A motor opens a cargo door by way of a link. This part is the door's end of that joint. Measure from the door's flat back and from the link's upper face.

- The link lies level. Its pivot must stand 17.5 mm behind the door's back.
- The pivot is a shoulder screw with a 6 mm shoulder, 5.2 long. It comes from above and threads into the link.
- The door is ABS, with two M4 threads 24 mm apart, 14 mm below the link's upper face and centred on the pivot.
- The bay's roof is 12 mm above the link's upper face; the screw's head takes 4.5 of that.
- Motor torque is limited to 7 N m at the door, which puts up to 160 N on the link.
- The door swings 90 degrees. Dry inside, damp when open.
- 80 a year.

The joint needs one face on the door and another at right angles to it. Standard 30 x 30 x 5 mm angle in 6063-T6 has both, so the lug is a 40 mm length sawn off and drilled. Milling it from solid would add cost and nothing else.

The level leg is 5 mm thick. Under the 5.2 mm shoulder that leaves 0.2 mm of play, so the joint turns freely when the screw is tight. Its hole is reamed to 6.1 mm. Leg and screw head stay below the roof.

The other leg hangs down the door's back with two 4.5 mm holes, 19 mm below its top edge. Of the 160 N, some 120 N pull straight off the door. The leg levers on its lower edge, 11 mm under the screws, so the two screws together carry 120 x 27.5/11 = 300 N, spread over two threads in the plastic. Anodising finishes it.

The part in FreeCAD (millimetres):

```python
"""Door lug, drawn upside down: y runs from the door's back into the bay, z runs down from the lug's top, 5 above the link's upper face."""

import FreeCAD as App
import Part
from FreeCAD import Vector

CLEAR = {3: 3.4, 4: 4.5, 5: 5.5, 6: 6.6, 8: 9, 10: 11}
BOX_HALF = 237
DOOR_AXIS_X = 99
KNUCKLE_D = 7
DOOR_X = DOOR_AXIS_X + KNUCKLE_D / 2
CRANK = (-14, 70)
CRANK_Z = 426
LINK_HOLE = 6.1
LUG_LEGS, LUG_T, LUG_L, LUG_SCREWS = 30, 5, 40, (-12, 12)
Y = Vector(0, 1, 0)
Z = Vector(0, 0, 1)


def drill(shape, spots, way, d, depth):
    return shape.cut([Part.makeCylinder(d / 2, depth, Vector(*p), way) for p in spots])


LUG_AT = (BOX_HALF - CRANK[1], CRANK_Z + LUG_T - 19)
LUG_PIN, LUG_DROP = DOOR_X - DOOR_AXIS_X - CRANK[0], CRANK_Z + LUG_T - LUG_AT[1]


def angle_bar(w, h, t, length):
    points = [(0, 0), (w, 0), (w, t), (t, t), (t, h), (0, h), (0, 0)]
    profile = Part.makePolygon([Vector(-length / 2, y, z) for y, z in points])
    return Part.Face(profile).extrude(Vector(length, 0, 0))


lug = angle_bar(LUG_LEGS, LUG_LEGS, LUG_T, LUG_L)
lug = drill(lug, [(0, LUG_PIN, 0)], Z, LINK_HOLE, LUG_T)
lug = drill(lug, [(x, 0, LUG_DROP) for x in LUG_SCREWS], Y, CLEAR[4], LUG_T)

result = lug
Part.show(result)
```
